- Sliding tray of a 1U splice box; travel 180 mm forward. Datum when shut: mid-width, front stop y = 0, housing underside z = 0.
- Runs on a floor at z = 1.2 from y = 0.5, between walls 430 apart, under ledges at z = 9.1 that reach in to x = ±210.
- Housing rear wall at y = 229 to 230, open at x = ±126 to ±195 up to z = 39, and outward from there up to z = 10.
- Front plate: M3 studs from below at x = ±60 and ±180, y = 13.
- Spools: M3 posts (±138, 130), 3 mm pegs (±126, 99 and 161).
- Cassettes: M4 stud (0, 130), holes for 3 mm pegs (±22, 130).
- Stop levers: M3 posts (±204, 237.5), 3 mm pegs (±204, 247.5).
- Cable clamps: M3 posts (±168 and ±182, 173).
- Rear wall at y = 224: PG16 entries (x ±175, z 20.5), M4 earth nut (x -143, z 20.5).
- Loads: 20 N on the open front, 50 N on the cable.
- 4,000 a year.

Open by 180 mm, a tray ending at its rear wall would keep 43.5 mm engaged. I let the sides run on to y = 255 as tails 16.3 mm wide, which also carry the stop levers. That gives 74.5 mm, and 20 N at the front presses up on the ledges with 20 x 182 / 74.5 = 49 N, shared by two tails.

The sides can be only 7.2 mm high under the ledges, with 0.7 mm of play. I roll their edges inward at 1.5 mm inside radius, which stiffens them and gives a smooth running edge. The tails' inner corners are chamfered 4 mm.

The material is 1 mm DC01, bent and powder coated with threads masked. A 10 mm spot round the earth nut, on the wall's rear face, is masked too: the earth terminal's 8 mm toothed washer needs bare steel. A turret punch makes the flat, because it can also half-shear the six 3 mm pegs, 0.6 high, that locate spools and levers.

The rear wall reaches z = 16 and rises to 37 only round the two 23 mm cable entries and the earth nut.

The part in OpenSCAD (millimetres):

```openscad
// Drawer. Shallow pan whose low sides are stiffened by a rolled rim; its rear wall takes the cable entries.

$fn = 96;
eps = 0.01;

HEIGHT = 43.65;
T = 1;
T_PLATE = 1.2;
BEND_R = 1;
CORNER_GAP = 3;
M4 = 4;
M3_CLEAR = 3.4;
CLINCH_HOLE = 5.4;  // M4 nuts
POST_HOLE = 4.2;  // M3 posts
WIDTH = 434;
HALF = WIDTH / 2;
INNER = HALF - T;
BASE_Z = T_PLATE - T;  // underside of the housing's floor
GUIDE_Z = 9.1;
LUG_Y = 12.5;
PLATE_STUDS = [for (x = [-180, -60, 60, 180]) [x, 13]];
STROKE = 180;
DRAWER_Z = BASE_Z + T;
PLAY = 0.7;  // beside and over the drawer's sides, before the powder coat
DRAWER_HALF = INNER - T - PLAY;
DRAWER_SIDE = GUIDE_Z - PLAY;
DRAWER_FRONT = 1.5;
RIM_R = 1.5;  // the sides are rolled over inward
RIM_LEG = 2;
RIM_Z = DRAWER_SIDE - RIM_R - T;
DRAWER_REAR = 224;
TAIL_X = 198;  // the sides run on as tails, so that 75 stay in the guides
TAIL_Y = 255;
TAIL_LEAD = 4;
REAR_WALL = [[193, 16], [193, 34], [190, 37], [128, 37], [125, 34], [125, 16]];  // right half as [x, z], high at the entries
ENTRY_X = 175;
ENTRY_Z = 20.5;
ENTRY_HOLE = 23;
CLAMP_Y = 173;
CLAMP_PITCH = 14;
TRAY_Y = 130;  // middle of cassettes and spools
STOP_X = 204;
STOP_Y = STROKE + LUG_Y;
STOP_SCREW_Y = 45;
STOP_PEG_Y = 55;
BOND_X = -143;
PEG_X = 22;
PEG_D = 3;
PEG_HOLE = 3.6;
SPOOL_X = 116;
SPOOL_SCREW = 22;
SPOOL_PEG = [10, 31];
SHEAR_H = 0.6;
SIDES = [-1, 1];

// A whole outline from its right half.
function both_sides(half) =
    concat(half, [for (i = [len(half) - 1 : -1 : 0]) [-half[i].x, half[i].y]]);

function four_ways(u, v) = [for (a = SIDES, b = SIDES) [a * u, b * v]];

// Points of an arc about c, from angle a to angle b.
function arc(c, r, a, b) =
    let (n = ceil($fn * abs(b - a) / 360))
    [for (i = [0 : n]) let (t = a + (b - a) * i / n) c + r * [cos(t), sin(t)]];

CLAMP_POSTS = [for (entry = SIDES, side = SIDES) [entry * ENTRY_X + side * CLAMP_PITCH / 2, CLAMP_Y]];
STOP_SCREWS = [for (side = SIDES) [side * STOP_X, STOP_Y + STOP_SCREW_Y]];
SPOOL_SCREWS = [for (side = SIDES) [side * (SPOOL_X + SPOOL_SCREW), TRAY_Y]];
SPOOL_PEGS = [for (p = four_ways(SPOOL_X + SPOOL_PEG.x, SPOOL_PEG.y)) [p.x, TRAY_Y + p.y]];
HALF_SHEARS = concat(SPOOL_PEGS, [for (side = SIDES) [side * STOP_X, STOP_Y + STOP_PEG_Y]]);
CASS_PEGS = [for (side = SIDES) [side * PEG_X, 0]];
DRAWER_HOLES = concat(  // [x, y, diameter]
    [for (p = PLATE_STUDS) [p.x, p.y, M3_CLEAR]],
    [for (p = CASS_PEGS) [p.x, TRAY_Y + p.y, PEG_HOLE]],
    [[0, TRAY_Y, M4]],
    [for (p = concat(SPOOL_SCREWS, CLAMP_POSTS, STOP_SCREWS)) [p.x, p.y, POST_HOLE]]
);

floor_top = DRAWER_Z + T;
bend_outer = BEND_R + T;
bend_z = floor_top + BEND_R;  // where the bends end and the walls begin
rim_inner = DRAWER_HALF - 2 * (RIM_R + T);
floor_rear = DRAWER_REAR - CORNER_GAP;
wall_half = REAR_WALL[0].x;

// Floor and sides with their rolled rims
module pan() {
    bend = [DRAWER_HALF - bend_outer, bend_z];
    rim = [DRAWER_HALF - RIM_R - T, RIM_Z];
    translate([0, TAIL_Y, 0])
        rotate([90, 0, 0])
            linear_extrude(TAIL_Y - DRAWER_FRONT)
                polygon(both_sides(concat(
                    arc(bend, bend_outer, -90, 0),
                    arc(rim, RIM_R + T, 0, 180),
                    [[rim_inner, RIM_Z - RIM_LEG], [rim_inner + T, RIM_Z - RIM_LEG]],
                    arc(rim, RIM_R, 180, 0),
                    arc(bend, BEND_R, 0, -90)
                )));
}

// Gap between the tails, with a lead at their ends
module tail_gap() {
    linear_extrude(HEIGHT)
        polygon(both_sides([
            [TAIL_X, floor_rear],
            [TAIL_X, TAIL_Y - TAIL_LEAD],
            [TAIL_X + TAIL_LEAD + eps, TAIL_Y + eps]
        ]));
}

// Rear wall, folded up from the floor
module rear_wall() {
    bend = [DRAWER_REAR - bend_outer, bend_z];
    rotate([90, 0, 90])
        linear_extrude(2 * wall_half, center = true)
            polygon(concat(
                [[floor_rear - eps, DRAWER_Z]],
                arc(bend, bend_outer, -90, 0),
                [[DRAWER_REAR, bend_z + eps], [DRAWER_REAR - T, bend_z + eps]],
                arc(bend, BEND_R, 0, -90),
                [[floor_rear - eps, floor_top]]
            ));
    translate([0, DRAWER_REAR, 0])
        rotate([90, 0, 0])
            linear_extrude(T)
                difference() {
                    polygon(both_sides(concat([[wall_half, bend_z]], REAR_WALL)));

                    // Cable entries and bonding nut
                    for (side = SIDES)
                        translate([side * ENTRY_X, ENTRY_Z])
                            circle(d = ENTRY_HOLE);
                    translate([BOND_X, ENTRY_Z])
                        circle(d = CLINCH_HOLE);
                }
}

module drawer() {
    difference() {
        union() {
            difference() {
                pan();
                tail_gap();
            }
            rear_wall();

            // Half shears: they locate spools and stop levers
            for (p = HALF_SHEARS)
                translate([p.x, p.y, DRAWER_Z + SHEAR_H])
                    cylinder(d = PEG_D, h = T);
        }

        // Holes in the floor
        for (hole = DRAWER_HOLES)
            translate([hole[0], hole[1], DRAWER_Z - eps])
                cylinder(d = hole[2], h = T + 2 * eps);

        // Dents under the half shears
        for (p = HALF_SHEARS)
            translate([p.x, p.y, DRAWER_Z - eps])
                cylinder(d = PEG_D, h = SHEAR_H + eps);
    }
}

drawer();
```
